This small piece ends a soft gripper finger and shuts its water channel. It also touches the jellyfish, so it must be as soft as the rest. The datum is the ribbon's end face.

- The silicone ribbon is 10 mm wide and 2 thick. Its channel, 6.5 mm wide and 0.5 deep, is open at the top and at the end face.
- In the channel's floor are two round seats of R0.75, 1.6 mm back from the datum and 1.6 mm either side of the middle.
- A membrane is bonded over the ribbon and this piece, to 2 mm past the datum. Its hollow ends 3.5 mm before the datum, lip included.
- Water at 130 kPa pushes on the channel's end with 0.4 N.
- The piece must not shift while its bond cures.
- Sixty a year.

Silicone bonds to silicone and is soft on the animal, so the tip is pressed from it in a two-part mould that parts at the flat top.

A block of 2 × 10 × 2 mm carries on the ribbon's section. From it a tongue, 4 mm long, 6.5 wide and 0.5 thick, reaches back and fills the channel flush with the rims. The membrane then lies on one flat face. The push of 0.4 N is small, and the bonds under, beside and over the tongue share it.

The tongue's end is hollowed by 1 mm in the middle, which leaves the membrane 5 mm of lap there. Two half-round pips of R0.7 under the tongue drop into the ribbon's seats with 0.05 mm of play and hold the tip in place until the bond has cured.

CAD program (CadQuery, mm):

```python
"""Finger tip. Shuts the channel's far end. Its tongue fills the channel flush with the rims, so that the membrane laps it by 5."""

import cadquery as cq

FINGER_W = 10
RIBBON_T = 2  # the ribbon is of Shore 40 A
CHANNEL_W = 6.5
CHANNEL_H = 0.5
TIP_L, TONGUE_L, TONGUE_HOLLOW = 2, 4, 1
PIP_R = 0.7
PIP_AT = 1.6
PIP_PITCH = 3.2

tongue_plane = cq.Workplane("XY", origin=(0, 0, RIBBON_T - CHANNEL_H))

hollow = (
    tongue_plane.pushPoints([(-TONGUE_L, 0)])
    .ellipse(TONGUE_HOLLOW, CHANNEL_W / 2 - CHANNEL_H)
    .extrude(CHANNEL_H)
)
tongue = (
    tongue_plane.pushPoints([(-TONGUE_L / 2, 0)])
    .rect(TONGUE_L, CHANNEL_W)
    .extrude(CHANNEL_H)
    .cut(hollow)
)
pips = tongue_plane.pushPoints(
    [(-PIP_AT, -PIP_PITCH / 2), (-PIP_AT, PIP_PITCH / 2)]
).sphere(PIP_R, angle2=0)

tip = (
    cq.Workplane("XY")
    .box(TIP_L, FINGER_W, RIBBON_T, centered=(False, True, False))
    .union(tongue)
    .union(pips)
)

result = tip
```
